A guard over the live terminals that share out a cargo drone's lift battery.

- Datum: centre of the terminal block's underside; y toward the outgoing side, z up.
- Block: 63 x 140 x 5 mm, on a wider insulating base whose top is z = 0. The base has 2.3 mm holes at x = 0, y = -77 and +97.
- Two 10 mm feed leads come from the front at x = -23 and +24. Each rises from a lug whose barrel ends at z = 26, and may not bend tighter than a 30 mm radius.
- Eight 6 mm leads and two 3 mm leads leave upward behind the last row of terminals.
- 88.8 V; about 250 A in hover and 480 A for seconds. Fuses sit under the guard, so it must not sustain a flame.
- Nobody working in the bay may touch a terminal by accident. It must come off with the leads connected.
- Vibration, -20 to +60 °C. 60 a year.

Fire behaviour picks the material: flame-retardant ABS V0. The shape is a box with slots, and printing it roof down needs no mould for 60 a year, only supports under the two flanges.

The feed leads set the height. From the lug at 26 mm, a 30 mm bend brings the lead's centre to about 56 mm and its top to 61. The cover is 66 mm high with a 1.5 mm roof, which leaves 64.5 mm inside.

Two front slots, 11 mm wide and open at the bottom, let the cover drop over the connected 10 mm leads. Behind the last terminals, a 57 x 7 mm mouth in the roof lets the outgoing leads rise. They slip into it through a 7 mm slit in the rear wall, so nothing has to be unbolted.

The walls stand 0.5 mm clear of the block at the sides and front. A 2 mm flange at each end takes one screw into the base.

The cover alone does not keep fingers off the terminals. Under each feed lead its slot stays open, 11 mm wide and 51 mm high, and a live bus bar ends 10 mm behind the wall's outer face. The base's designer is therefore asked for two upright tongues that fill the slots below the leads: 10 mm wide, 50 mm high, at x = -23 and +24, from y = -78.5 to -70.5. They are 8 mm thick because a 30 N push at the top stresses them to 14 MPa; at 4 mm it would be 56, more than ABS bears across its printed layers. The cover drops over them with 0.5 mm to spare on each side. On a base without them it is no guard, and the battery must not be connected.

The mouth is only 7 mm wide, from y = 80 to 87: at 14 mm a finger could push the leads aside and reach live lugs 40 mm below the roof. The ten leads lie in one row, which takes 54 of its 57 mm.

CAD program (FreeCAD, mm):

```python
"""Bus cover. Roofs every terminal; the feeds come in through its front, and the other leads leave by the mouth behind the last row."""

import FreeCAD as App
import Part
from FreeCAD import Vector

GAP = 0.5  # between the cover's walls and the terminal block
TRAY_T = 2
BUS_BLOCK = (63, 140, 5)
BUS_WALL = 1.5
BUS_POSTS_X = (-23, -6, 24)
BUS_COVER_H = 66
BUS_MOUTH = 20
BUS_FLANGE = 10


def bus_cover_screws():
    reach = BUS_BLOCK[1] / 2 + GAP + BUS_WALL + BUS_FLANGE / 2
    return (0, -reach), (0, reach + BUS_MOUTH)


def bus_outline(inset=0, flanges=0):
    """The cover's outside, seen from above."""
    wall = GAP + BUS_WALL - inset
    width = BUS_BLOCK[0] + 2 * wall
    depth = BUS_BLOCK[1] + BUS_MOUTH + 2 * (wall + flanges)
    return Part.makePlane(width, depth, Vector(-width / 2, (BUS_MOUTH - depth) / 2, 0))


def feed_slot(x):
    """A round-topped slot through the front wall and its flange."""
    r = 11 / 2
    y = -BUS_BLOCK[1] / 2
    top = BUS_COVER_H - 4
    a, b = Vector(x - r, y, 0), Vector(x + r, y, 0)
    c, d = Vector(x + r, y, top - r), Vector(x - r, y, top - r)
    profile = Part.Wire([
        Part.LineSegment(a, b).toShape(),
        Part.LineSegment(b, c).toShape(),
        Part.Arc(c, Vector(x, y, top), d).toShape(),
        Part.LineSegment(d, a).toShape(),
    ])
    return Part.Face(profile).extrude(Vector(0, -2 * BUS_FLANGE, 0))


cover = bus_outline(flanges=BUS_FLANGE).extrude(Vector(0, 0, TRAY_T))
cover = cover.fuse(bus_outline().extrude(Vector(0, 0, BUS_COVER_H))).removeSplitter()
cover = cover.cut(bus_outline(BUS_WALL).extrude(Vector(0, 0, BUS_COVER_H - BUS_WALL)))

for x in BUS_POSTS_X[::2]:
    cover = cover.cut(feed_slot(x))  # the base's tongues fill these below the leads

# one row of leads, too narrow for a finger
mouth_w = BUS_BLOCK[0] - 6
mouth = Part.makeBox(mouth_w, 7, BUS_COVER_H, Vector(-mouth_w / 2, (BUS_BLOCK[1] + BUS_MOUTH) / 2, 0))
mouth = mouth.makeFillet(3, [e for e in mouth.Edges if e.BoundBox.ZLength > BUS_COVER_H / 2])
cover = cover.cut(mouth)

# the leads slip in through this slit
slit_y = BUS_BLOCK[1] / 2 + BUS_MOUTH + 5
cover = cover.cut(Part.makeBox(7, 2 * BUS_FLANGE, BUS_COVER_H, Vector(BUS_POSTS_X[0] - 7 / 2, slit_y - BUS_FLANGE, 0)))

for x, y in bus_cover_screws():
    cover = cover.cut(Part.makeCylinder(3.2 / 2, BUS_COVER_H, Vector(x, y, 0)))

result = cover.removeSplitter()
Part.show(result)
```
